- One piece for three places in a reagent cabinet: bottle shelf, floor of a wax oven, and heat shield under that floor. Top faces are 358, 596 and 582 above the ground.
- x from the bay's middle, y from the door posts' front face. The bay is 736 wide; its bulkhead is at y 430 and the closed doors need everything in front of y 0.
- M4 threads in the side walls at y 115 and 365, and in the bulkhead at x ±120, all 8.5 below the top face.
- Eight full bottles, 350 N, or six wax baths stand on it. They slide out forward between 6 mm rods lying on the top from y 60 to 360.
- The oven floor has a heater underneath. Its lead passes at x -140, y 412, and an M4 earth screw sits at x -100, y 412.
- Spilt xylene, alcohol and formalin; up to 70 °C.
- 600 a year.

Bottles slide out over the front edge, so nothing may stand up there. All four edges of this 735 x 418 tray therefore fold down. It is laser-cut 1.52 mm 304, which takes the solvents bare, and it is passivated after the guide rods are welded on.

The tray is 1 mm narrower than the bay. At the full 736 nothing is left for folding tolerance or the walls' paint, and it jams on its way in. The side screws draw up the 0.5 mm left on each side.

The lips are 14 mm deep. They cover the screw heads, and the oven floor's lips reach down to the shield below. They end over its rounded edges, though, and miss them by 0.4 mm. At the sides and rear the walls back this gap, but along the front it is open to vapour. A 20 mm wide strip of aluminium foil tape therefore goes along the front joint once both trays are fitted, which closes the heater space except for two holes in the shield.

They also carry the load. A flat sheet this wide has a second moment of only 120 mm⁴; the front and rear lips raise it to about 2,370. Taken as a beam between the side walls, 350 N makes it sag about 4 mm, at 350 x 736 / 8 / 184 = 175 MPa. Yield is about 210, so the margin is small, though the bulkhead screws help.

Every copy has the 10 mm lead hole and the 5.4 mm hole for an earth nut, so one cutting program serves all three. On the bottle shelf the larger hole is a drain. On the heat shield neither lead nor nut fills them, and left open they let solvent vapour from the bottles below rise to the heater. A 25 x 70 strip of aluminium foil tape therefore goes on the shield's top face before it is fitted. Centred on x -120, y 412, it covers both holes and laps them by at least 7.5 mm.

CAD program (build123d, mm):

```python
"""Shelf; z = 0 is its top face, not the ground."""

from build123d import *

T_SKIN = 1.52
T_FRAME = 1.9
T_BRACKET = 2.66
T_WALL = 3.04
SEAM = 0.2  # open corner of a folded pan
WIDTH = 800
FRONT = -23
REAR = 677
Z_TOP = 1120
BAY = 736
REAR_FLANGE = 30
BULKHEAD = 430
BACK = BULKHEAD + T_FRAME
Z_FLOOR = 120
SHELF_W = BAY - 1  # room for folding tolerance and the walls' paint
SHELF_Y = 12
SHELF_H = 14
Z_BOTTLES = (Z_FLOOR + SHELF_H, 358)
Z_OVEN = 596
HINGE_T = 2
HINGE_K = 6
HINGE_HOLES = [(-11, -17), (-13, 0), (-11, 17)]
DOOR_T = -FRONT - HINGE_K
DOOR_W = 398.5
Z_DOOR = 331
DOOR_HINGES = 165
LEFT_OPEN = 129
RIGHT_OPEN = 141
Z_OVEN_DOOR = 762
OVEN_HINGES = 154
MAGNET_D = 14
CATCH_X = 24
Z_CATCH = 124
BOTTLE_PITCH = 92
Z_PLUG = 145
BLOCK = 30
PIPE_D = 8
BATH_PITCH = 120
RETORT_X, RETORT_Y = 180, 240
LID_W = 228
FLANGE_T = 9.3
TANK_DEEP = 151
Z_UNDER = -TANK_DEEP - T_WALL
CRADLE_H = 28
MOTOR_HOLES = 47
Z_SELECTOR = 660
RING_T = 32
CUP_L = 68
MANIFOLD, MANIFOLD_X, Z_MANIFOLD = (140, 50, 35), 250, 610
COIL_R = 20
Z_COIL = 440
BOARD_HOLES = (140, 90)
DOWN = (Align.CENTER, Align.CENTER, Align.MAX)
CUT = Mode.SUBTRACT
PX, NX, PY, NY, PZ, NZ = (1, 0, 0), (-1, 0, 0), (0, 1, 0), (0, -1, 0), (0, 0, 1), (0, 0, -1)
SIDES = (-1, 1)


def at(x, y, z, way=PZ):
    return Plane((x, y, z), z_dir=way).location


def behind(x, z, y=BACK):
    """On the rear face of the bulkhead, with y upward."""
    return Plane((x, y, z), x_dir=NX, z_dir=PY).location


def row(pitch, count):
    return [(k - (count - 1) / 2) * pitch for k in range(count)]


def grid(dx, dy, z, way=PZ):
    return [at(i * dx / 2, j * dy / 2, z, way) for i in SIDES for j in SIDES]


def on(bases, *places):
    return [base * place for base in bases for place in places]


PIN_X, PIN_Y = (WIDTH + HINGE_K) / 2, -HINGE_K / 2
POSTS = [Location((-PIN_X, PIN_Y, Z_DOOR), (0, 180, 0)), Pos(PIN_X, PIN_Y, Z_DOOR), Pos(PIN_X, PIN_Y, Z_OVEN_DOOR)]
DOORS = [post * Rot(0, 0, angle) for post, angle in zip(POSTS, (LEFT_OPEN, RIGHT_OPEN, 0))]
SPANS = (DOOR_HINGES, DOOR_HINGES, OVEN_HINGES)
POST_AXES, DOOR_AXES = (axes[:2] + [axes[2] * Rot(180, 0, turn)] for axes, turn in ((POSTS, 90), (DOORS, -90)))  # the oven's hinges lie flat on the side
POST_LEAVES, DOOR_LEAVES = ([p * Pos(0, 0, s * z) for p, z in zip(axes, SPANS) for s in SIDES] for axes in (POST_AXES, DOOR_AXES))
POST_SCREWS = on(POST_LEAVES, *[at(x, HINGE_K / 2 - HINGE_T, z, NY) for x, z in HINGE_HOLES])
DOOR_SCREWS = on(DOOR_LEAVES, *[at(x, HINGE_T - HINGE_K / 2, z, PY) for x, z in HINGE_HOLES])
DOOR_FACES = [door * Location((-(w + HINGE_K) / 2, FRONT - PIN_Y, 0), (-90, 0, 0)) for door, w in zip(DOORS, (DOOR_W, DOOR_W, WIDTH))]
DOOR_CATCH, OVEN_CATCH = (CATCH_X - WIDTH / 2 + DOOR_W / 2, Z_DOOR - Z_CATCH), (MAGNET_D + 1 - WIDTH / 2, 0)
MAGNETS = [face * Pos(x, s * y, DOOR_T) for face, (x, y), s in zip(DOOR_FACES, (DOOR_CATCH, DOOR_CATCH, OVEN_CATCH), (-1, 1, 1))]
SHELVES = [Pos(0, 0, z) for z in (*Z_BOTTLES, Z_OVEN, Z_OVEN - SHELF_H)]  # the last one shields the oven's heater
SHELF_SCREWS = [at(s * (BAY / 2 - T_SKIN), y, -8.5, (-s, 0, 0)) for s in SIDES for y in (115, 365)]
STAY_SCREWS = [at(s * 120, BULKHEAD - T_SKIN, -8.5, NY) for s in SIDES]
SHELF_LEAD, SHELF_EARTH = (Pos(x, BULKHEAD - 18, 0) for x in (-140, -100))
REAGENT_BLOCKS = [Pos(x, BULKHEAD, z + Z_PLUG) for z in Z_BOTTLES[::-1] for x in row(4 * BOTTLE_PITCH, 2)]
WAX_BLOCKS = [Pos(x, BULKHEAD, Z_OVEN + Z_PLUG) for x in row(3 * BATH_PITCH, 2)]
BLOCK_SCREWS = on(REAGENT_BLOCKS, *[at(s * BOTTLE_PITCH, -BLOCK, 0, NY) for s in SIDES]) + on(WAX_BLOCKS, *[at(s * BATH_PITCH / 2, -BLOCK, 0, NY) for s in SIDES])
RETORTS = [Pos(s * RETORT_X, RETORT_Y, Z_TOP) for s in SIDES]
FLANGE_SCREWS = [Pos(s * (LID_W / 2 - 7.5), y, FLANGE_T) for s in SIDES for y in row(140, 3)]
CRADLE = Pos(0, 0, Z_UNDER - CRADLE_H)
MOTOR_SCREWS = grid(MOTOR_HOLES, MOTOR_HOLES, -5, NZ)
ARMS = [Location((s * (RING_T / 2 + CUP_L), BACK, Z_SELECTOR), (0, 90 - 90 * s, 0)) for s in SIDES]
ARM_SCREWS = [at(22, T_BRACKET, z, PY) for z in (-45, 45)]
MANIFOLDS = [Pos(s * MANIFOLD_X, BACK, Z_MANIFOLD) for s in SIDES]
MANIFOLD_SCREWS = [at(x, MANIFOLD[1], 8, PY) for x in (-17, 50)]
PUMPS, FILTER = [Pos(s * MANIFOLD_X, 560, Z_FLOOR + T_FRAME) for s in SIDES], Pos(0, 520, Z_FLOOR + T_FRAME)
UNIT_SCREWS = [Pos(s * 65, 0, 4) for s in SIDES]
COILS = [Pos(s * 230, BACK + PIPE_D / 2 + 0.75, Z_COIL) for s in SIDES]
COIL_CLIPS = on(COILS, Pos(0, 0, 0), Pos(0, 0, -4 * COIL_R))
CLIP_SCREW = at(0, -PIPE_D / 2, 12, PY)
BOARDS = [behind(s * 265, 1045) for s in SIDES]
STANDOFFS = on(BOARDS, *grid(*BOARD_HOLES, 0))
TERMINALS = behind(0, 875)
RELAYS = [behind(x, 945) for x in row(70, 3)]
RELAY_SCREWS, TERMINAL_SCREWS = [Pos(0, s * 23.8, 3) for s in SIDES], [Pos(s * 40, 0, 4) for s in SIDES]
MAINS = behind(0, 900, REAR)
INLET_SCREWS = [Pos(s * 20, 0, 3) for s in SIDES]
PANEL_SCREWS = [at(s * (WIDTH - REAR_FLANGE) / 2, REAR, z, PY) for s in SIDES for z in (150, 595, 1040)]
CRADLE_EARTH = Plane((45, 0, 17), x_dir=PY, z_dir=PX).location
EARTHS = [behind(-75, 875), behind(85, 875), at(70, REAR - T_SKIN, 900, NY), SHELVES[2] * SHELF_EARTH, *on(RETORTS, CRADLE * CRADLE_EARTH)]


def beyond(places, grip):
    """Where these screws come out of the sheet."""
    return on(places, at(0, 0, -grip, NZ))


CLINCH = {3: (4.2, 6.3, 1.5), 4: (5.4, 7.9, 2)}  # hole, body, height
CRADLE_NUTS = beyond(MOTOR_SCREWS, 5 + T_BRACKET) + beyond([CRADLE_EARTH], T_BRACKET)
CLINCHED = {
    3: {"Liner-1": beyond(STANDOFFS, T_FRAME) + beyond(on([TERMINALS], *TERMINAL_SCREWS), 4 + T_FRAME),
        "Left side-1": beyond(POST_SCREWS[:6], HINGE_T + T_FRAME), "Right side-1": beyond(POST_SCREWS[6:], HINGE_T + T_FRAME),
        **{f"Door liner-{k + 1}": beyond(DOOR_SCREWS[6 * k:6 * k + 6], HINGE_T + T_SKIN) + beyond([MAGNETS[k]], T_SKIN) for k in range(2)},
        "Oven door-1": beyond(DOOR_SCREWS[12:], HINGE_T + T_SKIN), "Oven door liner-1": beyond(MAGNETS[2:], T_SKIN),
        "Rear panel-1": beyond(on([MAINS], *INLET_SCREWS), 3 + T_SKIN)},
    4: {"Liner-1": [nut for screws, held in (
            (on(SHELVES, *SHELF_SCREWS) + on(SHELVES[1:], *STAY_SCREWS), T_SKIN), (BLOCK_SCREWS, BLOCK), (on(ARMS, *ARM_SCREWS), T_BRACKET), (on(MANIFOLDS, *MANIFOLD_SCREWS), MANIFOLD[1]),
            (on(COIL_CLIPS, CLIP_SCREW), 0.75), (on(RELAYS, *RELAY_SCREWS), 3), (EARTHS[:2], 0)) for nut in beyond(screws, held + T_FRAME)],
        "Left side-1": beyond(PANEL_SCREWS[:3], T_SKIN + T_FRAME), "Right side-1": beyond(PANEL_SCREWS[3:], T_SKIN + T_FRAME),
        "Rear floor-1": beyond(on(PUMPS + [FILTER], *UNIT_SCREWS), 4 + T_FRAME), "Worktop-1": beyond(on(RETORTS, *FLANGE_SCREWS), FLANGE_T + T_FRAME),
        "Rear panel-1": beyond(EARTHS[2:3], T_SKIN), "Shelf-2": beyond(EARTHS[3:4], T_SKIN),
        **{f"Motor cradle-{k}": on([retort * CRADLE], *CRADLE_NUTS) for k, retort in enumerate(RETORTS, 1)}},
}


def holes(d, places, depth=30, top=0):
    with Locations(*on(places, Pos(0, 0, top))):
        Cylinder(d / 2, depth, align=DOWN, mode=CUT)


def clinch_holes(host, place=Pos()):
    for d, hosts in CLINCHED.items():
        if host in hosts:
            holes(CLINCH[d][0], on([place.inverse()], *hosts[host]), 3)


def folded(t, *points, r=None):
    """Section of a bent sheet whose outer face runs anticlockwise through the points."""
    with BuildSketch() as section:
        with BuildLine():
            FilletPolyline(*points, radius=(r or t) + t)
            offset(amount=t, side=Side.LEFT)
        make_face()
    return section.sketch


def pan(w, d, h, t, ends=None):
    """A sheet on z = 0 with four flanges folded up; ends: its section along y, if that has lips."""
    with BuildPart() as piece:
        for plane, across, along, points in ((Plane.XZ, w, d, None), (Plane.YZ, d, w, ends)):
            with BuildSketch(plane):
                add(folded(t, *(points or [(-across / 2, h), (-across / 2, 0), (across / 2, 0), (across / 2, h)])))
            extrude(amount=along / 2 - 2 * t, both=True)
            if not points:  # the flanges reach on to the corner seams; their weld beads are left out
                with BuildSketch(plane):
                    with Locations(*[(s * (across - t) / 2, h / 2 + t) for s in SIDES]):
                        Rectangle(t, h - 2 * t)
                extrude(amount=along / 2 - t - SEAM, both=True)
    return piece.part


def shelf(front):
    depth = BULKHEAD - SHELF_Y
    with BuildPart() as piece:
        add(Location((0, SHELF_Y + depth / 2, 0), (0, 180, 0)) * pan(SHELF_W, depth, SHELF_H, T_SKIN, [(-depth / 2, front), (-depth / 2, 0), (depth / 2, 0), (depth / 2, SHELF_H)]))
        holes(4.5, SHELF_SCREWS, top=1)  # the lips stand 0.5 off the walls until these screws draw them up
    return piece.part


with BuildPart() as piece:
    add(shelf(SHELF_H))
    holes(4.5, STAY_SCREWS)
    clinch_holes("Shelf-2", SHELVES[2])
    holes(10, [SHELF_LEAD])  # drain, or way out for the heater's lead; on the heat shield, foil tape covers this and the nut's hole

result = piece.part
```
